It joins a gripper head to its drive cylinder and rides on a rail below. Datum: stroke axis and the head plate's rear plane; distances run back.

- Head plate: 50 mm wide, lower edge 14.5 mm below the axis. Below 12.2 mm above the axis it is 2 mm thicker, with a 34.92 mm pilot ending at 3 mm. M4 threads 21.2 mm either side.
- Cylinder: 34.92 mm spigot, 12 mm long; M5 screws on a 34 mm square, standing out 10 mm; 3 mm dowel 10.5 mm off centre, 19.3 mm below.
- Two guide halves, together 31 mm wide, 37 mm high, from -10 to 43 mm, centred 44 mm below. Each has a 13.92 mm boss, 5.5 mm long, at 12.5 mm, and an M3 thread 15.5 mm lower.
- 4 mm switches, 20 mm either side and 9.2 mm up, reach 12 mm in.
- 415 N pull, 8 mm above the axis; 120 N on the guides.
- 300 yearly, light.

One block of 6061, milled, keeps spigot bore and guide seats true to each other. The main wall ends at 17 mm, and its 35 mm bore runs right through: the cylinder's spigot enters from behind, the plate's pilot from the front, and 2 mm stay between them. M5 threads are 11.3 mm deep for the 10 mm of screw.

A ledge under the head plate carries its weight, so the two M4 screws only clamp. The pull levers about the plate's lower edge and loads each with 415 × 22.5/14.5/2 = 322 N. Their heads sit in a cross window, 15 mm high and 7.5 mm deep, under the cylinder's face.

Two legs, 45 mm long and 9.5 mm thick, hold the guide halves in 14 mm holes. Eight 6 mm holes drilled up from below save weight. The 31 mm channel between the legs is milled last, so the vise never squeezes them bare. Two 4.3 mm pockets take the switches, and a 3 mm press hole the dowel.

The model, in CadQuery:

```python
"""Carriage. Origin on the stroke axis, in the head plate's rear plane; x runs back and z up."""

import cadquery as cq

TAP_DRILL = {3: 2.5, 4: 3.3, 5: 4.2, 6: 5, 8: 6.8}
CLEAR = {3: 3.4, 4: 4.5, 5: 5.5, 6: 6.6, 8: 9}  # ISO 273, medium
DRILL_POINT = 0.3  # of the diameter, at 118 degrees
BREAK = 0.3  # broken edges and small lead-ins
SIDE = 45  # the head plate's height, and across the cylinder
GROOVE_AT = 9.2
GROOVE_CENTRE = 2.5
BOLT_SQUARE, BOLT = 34, 5
NOSE_D = 35
PROFILE_DROP = 44
SHELL_W = 31
SHELL_H = 37
SHELL_SCREW, SHELL_SCREW_DROP = 3, 15.5
SHELL_BOSS_D = 14
AXIS_Z = 64  # the stroke axis above the carriage's underside
GRIP_RISE = 8  # the grip axis above the stroke axis
CARRIAGE_W, CARRIAGE_T = 50, 17
CARRIAGE_PLATE_T = 10
PAD_T, PAD_TOP, PAD_GAP = 2, 12.5, 0.3  # the stepped joint between plate and carriage
LEDGE_L, LEDGE_TOP = 15.5, GRIP_RISE - SIDE / 2
LEDGE_SEAT, LEDGE_STEP = 11.5, 1  # the ledge drops ahead of the plate
LEG_L, LEG_TOP = 45, -23
LEG_HOLE_D, LEG_HOLE, LEG_HOLE_AT = 6, 36, (11, 18)  # drilled up from below to save weight
LEG_MID = LEG_L / 2 - CARRIAGE_PLATE_T
BRIDGE_UNDER, BRIDGE_R = SHELL_H / 2 - PROFILE_DROP, 2
WINDOW_H, WINDOW_DEPTH, WINDOW_R = 15, 7.5, 1
TOP_SLOT_W = 13
PAD_SCREW, PAD_SCREW_AT = 4, 21.2
SHELL_SINK_D, SHELL_SINK = 6.5, 4
CARRIAGE_TAP = (11.3, 13)  # thread and hole for the cylinder's screws
CLOCK_PIN_D = 3
CLOCK_PIN_AT = (10.5, -19.3)
CLOCK_HOLE = 7
SWITCH_POCKET_D, SWITCH_POCKET = 4.3, 12  # two grooves run on into the carriage, where the magnet lies when drawn in
PIN_PRESS = 0.02
BOLTS = [(i * BOLT_SQUARE / 2, j * BOLT_SQUARE / 2) for j in (1, -1) for i in (-1, 1)]
PAD_SCREWS = [(-PAD_SCREW_AT, 0), (PAD_SCREW_AT, 0)]
SWITCH_POCKETS = [(i * (SIDE / 2 - GROOVE_CENTRE), GROOVE_AT) for i in (-1, 1)]
LEG_HOLES = [(LEG_MID + i * x, j * (CARRIAGE_W + SHELL_W) / 4) for j in (-1, 1) for i in (-1, 1) for x in LEG_HOLE_AT]


def bore(d, depth, lead=0):
    """The half section of a hole that goes down from z = 0, with a lead-in."""
    mouth = [(d + 2 * lead, 0), (d, -lead)] if lead else [(d, 0)]
    return [(0, 0), *mouth, (d, -depth), (0, -depth)]


def tapped(size, thread, depth):
    """The same for a blind tapped hole, which ends in the drill's point."""
    core = TAP_DRILL[size]
    return [(0, 0), (size, 0), (size, -thread), (core, -thread), (core, -depth), (0, -depth - DRILL_POINT * core)]


def hole(contour):
    """The room that such a hole takes."""
    points = [(d / 2, z) for d, z in contour]
    return cq.Workplane("XZ").polyline(points).close().revolve(360, (0, 0, 0), (0, 1, 0)).val()


rear, front, window = LEG_L - CARRIAGE_PLATE_T, -CARRIAGE_PLATE_T, CARRIAGE_T - WINDOW_DEPTH
side = [(PAD_GAP, SIDE / 2), (PAD_GAP, PAD_TOP), (PAD_T, PAD_TOP), (PAD_T, LEDGE_TOP), (-LEDGE_SEAT, LEDGE_TOP),
        (-LEDGE_SEAT, LEDGE_TOP - LEDGE_STEP), (-LEDGE_L, LEDGE_TOP - LEDGE_STEP), (-LEDGE_L, BRIDGE_UNDER),
        (front, BRIDGE_UNDER), (front, -AXIS_Z), (rear, -AXIS_Z), (rear, LEG_TOP), (CARRIAGE_T, LEG_TOP),
        (CARRIAGE_T, -WINDOW_H / 2), (window, -WINDOW_H / 2), (window, WINDOW_H / 2), (CARRIAGE_T, WINDOW_H / 2), (CARRIAGE_T, SIDE / 2)]
back = cq.Workplane("YZ", origin=(CARRIAGE_T, 0, 0))
under = cq.Workplane("XY", origin=(0, 0, -AXIS_Z))

nose = hole(bore(NOSE_D, CARRIAGE_T, BREAK))
bolt = hole(tapped(BOLT, *CARRIAGE_TAP))
clock = hole(bore(CLOCK_PIN_D - PIN_PRESS, CLOCK_HOLE, BREAK))

carriage = (
    cq.Workplane("XZ", origin=(0, CARRIAGE_W / 2, 0))
    .polyline(side)
    .close()
    .extrude(CARRIAGE_W)
    .edges(cq.selectors.NearestToPointSelector((front, 0, BRIDGE_UNDER)))
    .fillet(BRIDGE_R)
    .edges("|Y")
    .edges(cq.selectors.BoxSelector((window - 1, -1, -WINDOW_H), (window + 1, 1, WINDOW_H)))
    .fillet(WINDOW_R)
    .cut(cq.Workplane("XY").box(2 * LEG_L, SHELL_W, AXIS_Z, centered=(True, True, False))
         .translate((0, 0, BRIDGE_UNDER - AXIS_Z)))
    .cut(cq.Workplane("XY").box(2 * CARRIAGE_T, TOP_SLOT_W, SIDE, centered=(True, True, False)))
)
carriage = (
    carriage.copyWorkplane(back)
    .pushPoints([(0, 0)])
    .cutEach(lambda loc: nose.moved(loc), True)
    .pushPoints(BOLTS)
    .cutEach(lambda loc: bolt.moved(loc), True)
    .pushPoints(PAD_SCREWS)
    .hole(CLEAR[PAD_SCREW])
    .pushPoints(SWITCH_POCKETS)
    .hole(SWITCH_POCKET_D, SWITCH_POCKET)
    .pushPoints([CLOCK_PIN_AT])
    .cutEach(lambda loc: clock.moved(loc), True)
    .copyWorkplane(under)
    .pushPoints(LEG_HOLES)
    .circle(LEG_HOLE_D / 2)
    .cutBlind(LEG_HOLE)
)

leg = (CARRIAGE_W - SHELL_W) / 2
boss = hole(bore(SHELL_BOSS_D, leg, BREAK))
for way in (-1, 1):
    flank = cq.Plane(origin=(LEG_MID, way * CARRIAGE_W / 2, -PROFILE_DROP), xDir=(1, 0, 0), normal=(0, way, 0))
    carriage = (
        carriage.copyWorkplane(cq.Workplane(flank))
        .pushPoints([(0, 0)])
        .cutEach(lambda loc: boss.moved(loc), True)
        .pushPoints([(0, way * SHELL_SCREW_DROP)])
        .cboreHole(CLEAR[SHELL_SCREW], SHELL_SINK_D, SHELL_SINK, leg)
    )

result = carriage
```
